Behind the robot's column, a bundle of cables and air tubes leaves the base and enters a flexible conduit. We need the rigid upright pipe between the two.

Datum is the top face of the base's small turret block, with the pipe's axis vertical. The turret offers an M36 × 1.5 thread through its 16 mm roof. At the upper end sits a bought swivel fitting, Ø44 outside, with an M40 × 1.5 female thread; it screws on by 13 mm, and its lower face must stand 116 mm above the datum. The bundle is 29.5 mm across and must not meet a sharp edge.

Allow for someone pulling sideways on the conduit with 100 N, 154 mm above the turret. Indoors, dry, in full view. 300 pieces a year.

Both ends are round threads on one axis, so I turn the pipe from 6061-T6 tube. The 29.5 mm bundle sets the bore at 30 mm, and the swivel's M40 thread sets the outside at 40 mm, so the tube needs little cutting between its ends.

The body is 129 mm high: 116 mm to the swivel's face plus the 13 mm it screws on. The upper stub is 14 mm long, so the swivel seats on the pipe's rim with 1 mm of stub to spare. Below, an M36 end 15 mm long stays inside the turret's 16 mm roof, and the step from 36 to 40 mm seats on its top.

The weakest place is the relief under that step: 33.8 mm outside, with 1.9 mm of wall. There 100 N × 156 mm on 1,440 mm³ makes 11 MPa, which is low. The bore is chamfered at both mouths to spare the cables.

The model, in FreeCAD:

```python
"""Conduit riser."""

import FreeCAD as App
import Part
from FreeCAD import Vector

CONDUIT_D = 40
CONDUIT_BORE = 30
RISER_H, RISER_THREAD, RISER_RELIEF = 129, (36, 1.5, 15), (3.15, 1.1)
STUB = (40, 1.5, 14)


def outline(points):
    """A closed half section, to revolve."""
    corners = [Vector(x, 0, z) for x, z in points]
    return Part.Face(Part.makePolygon(corners + corners[:1]))


def turned(outside, inside):
    return outline(outside + inside).revolve(Vector(0, 0, 0), Vector(0, 0, 1), 360)


def stub_section(top):
    """The outside of a threaded stub, rising from its relief, and its bore's mouth, falling."""
    r, bore, root, (relief, sunk) = STUB[0] / 2, CONDUIT_BORE / 2, top - STUB[2], RISER_RELIEF
    return [(r - sunk, root), (r - sunk, root + relief), (r, root + relief), (r, top - 1), (r - 1, top)], [(bore + 1, top), (bore, top - 1)]


def riser_section():
    """Its outside, rising, and its bore, falling."""
    r, bore, screw, deep = CONDUIT_D / 2, CONDUIT_BORE / 2, RISER_THREAD[0] / 2, RISER_THREAD[2]
    (relief, sunk), (stub, mouth) = RISER_RELIEF, stub_section(RISER_H)
    return ([(screw - 1, -deep), (screw, 1 - deep), (screw, -relief), (screw - sunk, -relief), (screw - sunk, 0), (r, 0), (r, RISER_H - STUB[2]), *stub],
            [*mouth, (bore, 1 - deep), (bore + 0.6, -deep)])


result = turned(*riser_section())
Part.show(result)
```
